Operators refill this drone's spray tank every few minutes in wet gloves. Design the screw cap, 300 a year.

The neck has a 92 x 3 mm outside thread, 15 mm long, and a 78 mm mouth; it stands 16 mm above the tank. A ring of sponge, 3 mm thick, seals on its rim and is squeezed by 0.9 mm. Take the sponge's upper face as datum, so the rim is 2.1 mm below it when shut.

A rubber breather snaps into a 6 mm hole in the middle, through a wall 3.5 mm thick; its head is 14 mm across and must stay open to the air. There is no pressure in the tank, only splashing. Pesticides, fertiliser and sun act on the cap, and it will be dropped.

HDPE resists the chemicals and survives drops. It must be black rod, stabilised with carbon black, as natural HDPE turns brittle in the sun. At 300 a year I turn and thread it from rod; a mould with an unscrewing core would cost too much.

The top is 5 mm thick. A 40 mm dish, 1.5 deep, brings the middle down to the 3.5 mm that the breather needs and leaves room round its head.

The skirt reaches 15 mm below the sponge's face, so it ends 12.9 mm below the rim and clears the tank by 3.1. Its thread runs from 4 to 15 mm down, which is more than three turns. The plain part above gives the threading tool room to run out.

Outside it is 102 mm across, with 5 mm of skirt wall. Twelve flutes, 2 mm deep, give wet gloves a hold and still leave 3 mm outside the thread. A shallow ring, 1 mm deep, is milled in the top.

The part in FreeCAD (millimetres):

```python
"""Filler cap. The origin is the seat of its gasket."""

import FreeCAD as App
import Part
from FreeCAD import Vector

NECK_D = 92
CAP_D = 102
CAP_H = 20
CAP_TOP = 5
CAP_FLUTES = 12
CAP_FLUTE_D = 20
CAP_FLUTE_DEPTH = 2
CAP_DISH_D = 40
CAP_DISH = 1.5
CAP_FIELD_D, CAP_FIELD_W, CAP_FIELD = 90, 20, 1
VENT_HOLE = 6


def outline(points):
    corners = [Vector(x, 0, z) for x, z in points]
    return Part.Face(Part.makePolygon(corners + corners[:1]))


rim = CAP_TOP - CAP_H
cap = outline([
    (VENT_HOLE / 2, 0), (NECK_D / 2, 0), (NECK_D / 2, rim), (CAP_D / 2, rim), (CAP_D / 2, CAP_TOP - CAP_DISH), (CAP_D / 2 - CAP_DISH, CAP_TOP),
    (CAP_DISH_D / 2, CAP_TOP), (CAP_DISH_D / 2, CAP_TOP - CAP_DISH), (VENT_HOLE / 2, CAP_TOP - CAP_DISH)
]).revolve(Vector(0, 0, 0), Vector(0, 0, 1), 360)

flute = Part.makeCylinder(
    CAP_FLUTE_D / 2, CAP_H, Vector((CAP_D + CAP_FLUTE_D) / 2 - CAP_FLUTE_DEPTH, 0, rim))
cap = cap.cut([
    flute.rotated(Vector(0, 0, 0), Vector(0, 0, 1), i * 360 / CAP_FLUTES)
    for i in range(CAP_FLUTES)])

field_base = Vector(0, 0, CAP_TOP - CAP_FIELD)
field = Part.makeCylinder(CAP_FIELD_D / 2, CAP_FIELD, field_base).cut(
    Part.makeCylinder(CAP_FIELD_D / 2 - CAP_FIELD_W, CAP_FIELD, field_base))
cap = cap.cut(field)

result = cap
Part.show(result)
```
